Design the tip that a small quadcopter lands on. It should soften the knock, not scratch a table, and go in by hand without glue.

The leg is a plastic tube, 6.6 mm across at its end. Take that end as z = 0, up positive. The leg has a socket 4.6 mm across and 3.2 mm deep. Above it comes a 1 mm floor with a 2.8 mm hole, and above the floor a space 5.2 mm wide. Motor wires hang down to 2.3 mm above the floor. The ground is at z = -7.4.

The craft weighs 99 g and may fall 0.5 m; in the worst case one foot takes all 0.49 J. Four per craft, 400,000 a year.

The part has to cushion and also squeeze through a hole smaller than its own end, so it is a soft TPE moulding. It is solid, because all 7.4 mm below the leg is wanted for absorbing the fall. If it gives 3 mm, 0.49 J means a mean force of about 160 N; a drop test must confirm that.

A 6.2 mm shoulder bears on the leg's end and carries the landing, so the snap carries none of it. The body tapers to 4.2 mm with a rounded edge.

The 4.6 mm spigot fills the socket against side loads. Above it a 2.8 mm neck passes the floor, and a barb standing out 0.5 mm all round holds behind it. The barb's cone starts at 2.2 mm, so it finds the hole, and it ends 1.8 mm above the floor, clear of the wires. The mould parts along the axis, so the barb is not dragged out of a cavity.

CAD program (OpenSCAD, mm):

```openscad
// Foot.

$fn = 96;

SEAM = 37;  // height above the ground of the level in the craft's body from which LEG_L and LEG_FLOOR_Z are measured
WALL = 1.0;
LEAD_IN = 0.3;
LEG_L = 29.6;
LEG_FLOOR_Z = -25.4;
// the foot's barb snaps through the leg's floor
SPIGOT_D = 4.6;
FOOT_NECK_D = 2.8;
FOOT_BARB = 0.5;
FOOT_BARB_L = 1.8;
FOOT_D = 6.2;
FOOT_TIP_D = 4.2;
FOOT_RIM_L = 1.2;
FOOT_TIP_R = 1.6;
SPIGOT_L = LEG_L + LEG_FLOOR_Z - WALL;
FOOT_L = SEAM - LEG_L;

// A soft tip that cushions the landing; z = 0 is its shoulder.
module foot() {
    r = SPIGOT_D / 2;
    neck = FOOT_NECK_D / 2;
    top = SPIGOT_L + WALL;

    // the tip's rounding runs from the flat end to the sloping side
    slope = atan((FOOT_D - FOOT_TIP_D) / 2 / (FOOT_L - FOOT_RIM_L));
    sweep = 90 - slope;
    cx = FOOT_TIP_D / 2 - FOOT_TIP_R * tan(sweep / 2);
    cy = FOOT_TIP_R - FOOT_L;
    steps = 24;

    rotate_extrude()
        polygon(concat(
            [[0, -FOOT_L]],
            [for (i = [0:steps])
                let (a = -90 + sweep * i / steps)
                [cx + FOOT_TIP_R * cos(a), cy + FOOT_TIP_R * sin(a)]],
            [
                [FOOT_D / 2, -FOOT_RIM_L],
                [FOOT_D / 2, 0],
                [r, 0],
                [r, SPIGOT_L - LEAD_IN],
                [r - LEAD_IN, SPIGOT_L],
                [neck, SPIGOT_L],
                [neck, top],
                [neck + FOOT_BARB, top],
                [neck + FOOT_BARB, top + 0.4],
                [neck - LEAD_IN, top + FOOT_BARB_L],
                [0, top + FOOT_BARB_L]
            ]
        ));
}

foot();
```
